Roll sets of 10 t slide along a lane on bronze shoes, and a flanged trolley rolls on the same track. The lane is made up of bays, 1,149.8 mm long, each with one such rail per side. In mm, x counts from the lane's centre and z from the head of the crane rails that the whole car runs on.

- Support: a beam, x 415 to 475, with its top at z = 1,000. M16 threads lie at x = 445, 140 and 420 to either side of the bay's middle. Shims of 1 to 11 mm go on it, 140 mm long, one at each screw.
- Running surface: z = 1,050, equal in all bays.
- Shoes: x 350 to 413, 380 long, 25 kN each.
- Trolley wheels: x 343 to 403. Their flange faces run at x = 343, just inside the rail.
- Track rollers pass underneath, up to z = 1,004.5.
- A guide strip is screwed down through the rail, above the beam.
- Neighbouring bays may be slightly out of line.
- Scale gets under the shoes.
- 36 a year.

Bronze shoes with scale under them wear the track, so I take 450 HB plate. It is flame-cut and drilled, and both faces are ground to a height of 44 mm, so that every bay comes out level. On 6 mm shims the underside lies at 1,006, which leaves the track rollers 1.5 mm.

The rail is 130 mm wide. 60 mm rest on the beam, and 70 mm stand out into the lane for shoes and wheels. A shoe's 25 kN acts 33.5 mm from the beam. Even if only the 140 mm over one shim carried it, the stress would be 19 MPa.

The length is 1,146 mm, 4 mm less than a bay, so that rails never touch end to end. At both ends the inner edge draws back 3 mm over 30 mm, which leads the wheel flanges past a joint that is out of line. Four plain 17.5 mm holes let the strip's long screws clamp everything at once.

The part in CadQuery (millimetres):

```python
"""Running rail. Its origin lies on the underside, at mid-length, on the line of the screws: x = 0 here is x = 445 in the brief, and z = 0 is z = 1,006. The lane's centre lies toward -X."""

import math
import cadquery as cq

CLEARANCE = {6: 6.6, 8: 9, 10: 11, 12: 13.5, 16: 17.5, 24: 26}
EDGE_BREAK = 0.5  # ground at 45 degrees on sawn ends, on the outline of large plates and covers
MODULE = 6
RACK_TEETH = 61
TOOTH_PITCH = math.pi * MODULE
BAY = RACK_TEETH * TOOTH_PITCH
RAIL_GAP = 4
LANE_BEAM_W = 60
RUNNING_W = 130
RUNNING_H = 44
RAIL_LEAD_IN = (3, 30)  # taper at each end of a guiding edge
RAIL_SCREWS = [k * 280 for k in (-1.5, -0.5, 0.5, 1.5)]

end, (step, run) = (BAY - RAIL_GAP) / 2, RAIL_LEAD_IN
outer = LANE_BEAM_W / 2
inner = outer - RUNNING_W

result = (
    cq.Workplane("XY")
    .polyline([
        (outer, -end),
        (outer, end),
        (inner + step, end),
        (inner, end - run),
        (inner, run - end),
        (inner + step, -end),
    ])
    .close()
    .extrude(RUNNING_H)
    .faces("|Z")
    .edges()
    .chamfer(EDGE_BREAK)
    .faces(">Z")
    .workplane(origin=(0, 0, RUNNING_H))
    .pushPoints([(0, y) for y in RAIL_SCREWS])
    .hole(CLEARANCE[16])
)
```
